When a robot's cargo door swings shut, a sprung bolt must ride up on this piece and drop into it, and a proximity switch above must see it. Take the bolt's axis with the door shut as datum, x away from the hinge and y into the bay, the way the door closes; heights are from the door rail's top. The bolt is 8 mm thick, pressed down by 2 N, with its tip 2 mm up when down and 10 mm up when lifted; its guide ends 9 mm up. The rail offers M4 threads at (-37, -36) and (3, -36), and a foam seal lies 2 mm below the rail's top further into the bay. The switch looks down at (-36, 10) from 8 mm up and needs steel about 2 mm away. A locked door may be pulled with 120 N at the bolt. 300 a year.

The switch asks for steel and the bolt for a hard edge, so this is a flat plate of S235, laser cut and zinc plated. At 6 mm thick it ends 2 mm under the switch and 3 mm under the bolt's guide, and the bolt, when down, reaches 4 mm into it. A pull of 120 N on 8 x 4 mm gives under 4 MPa.

A tongue 28 mm wide reaches 28 mm into the bay from the bolt's axis. Its end is ground to a 20 degree ramp that starts 0.5 mm above the underside, so the tip at 2 mm lands on the slope. At a friction of 0.3 the door then needs about 2 x tan 37 = 1.5 N to lift the bolt, before friction in the guide; a 45 degree ramp would need 3.7 N.

The bolt's hole is 11 mm wide, 1.5 mm free all round, which forgives a door that hangs slightly off. Beside the tongue the edge stops at y = 12, so it passes 2 mm beyond the switch's centre when the door is shut.

CAD program (FreeCAD, mm):

```python
"""Strike. X and Y run as in the brief but start from the robot's centre line, so the bolt's axis is at LATCH_AT; z = 0 is the door rail's top."""

import math
import FreeCAD as App
import Part
from FreeCAD import Vector

CLEAR = {3: 3.4, 4: 4.5, 5: 5.5, 6: 6.6}  # ISO 273 medium

NECK_T = 6
STRIKE_SCREWS = [(65, -184), (105, -184)]
LATCH_AT = (102, -148)
STRIKE_EDGE = -136
RAMP_EDGE = -120
RAMP_LAND = 0.5
RAMP_ANGLE = 20


def prism(points, direction):
    return Part.Face(Part.makePolygon(points + points[:1])).extrude(direction)


def holes(places, diameter):
    return [Part.makeCylinder(diameter / 2, NECK_T + 2, Vector(x, y, -1)) for x, y in places]


corners = [(55, -192), (116, -192), (116, RAMP_EDGE), (88, RAMP_EDGE), (88, STRIKE_EDGE), (55, STRIKE_EDGE)]
strike = prism([Vector(x, y, 0) for x, y in corners], Vector(0, 0, NECK_T))
upright = [e for e in strike.Edges if e.BoundBox.ZLength > NECK_T / 2]
strike = strike.makeFillet(4, upright)

run = 20
rise = run * math.tan(math.radians(RAMP_ANGLE))
ramp = prism(
    [
        Vector(50, RAMP_EDGE + run, RAMP_LAND - rise),
        Vector(50, RAMP_EDGE + run, RAMP_LAND + rise),
        Vector(50, RAMP_EDGE - run, RAMP_LAND + rise),
    ],
    Vector(70, 0, 0),
)
strike = strike.cut(ramp)

cutters = holes([LATCH_AT], 11)  # 1.5 round the bolt
cutters += holes(STRIKE_SCREWS, CLEAR[4])
for cutter in cutters:
    strike = strike.cut(cutter)

result = strike.removeSplitter()
Part.show(result)
```
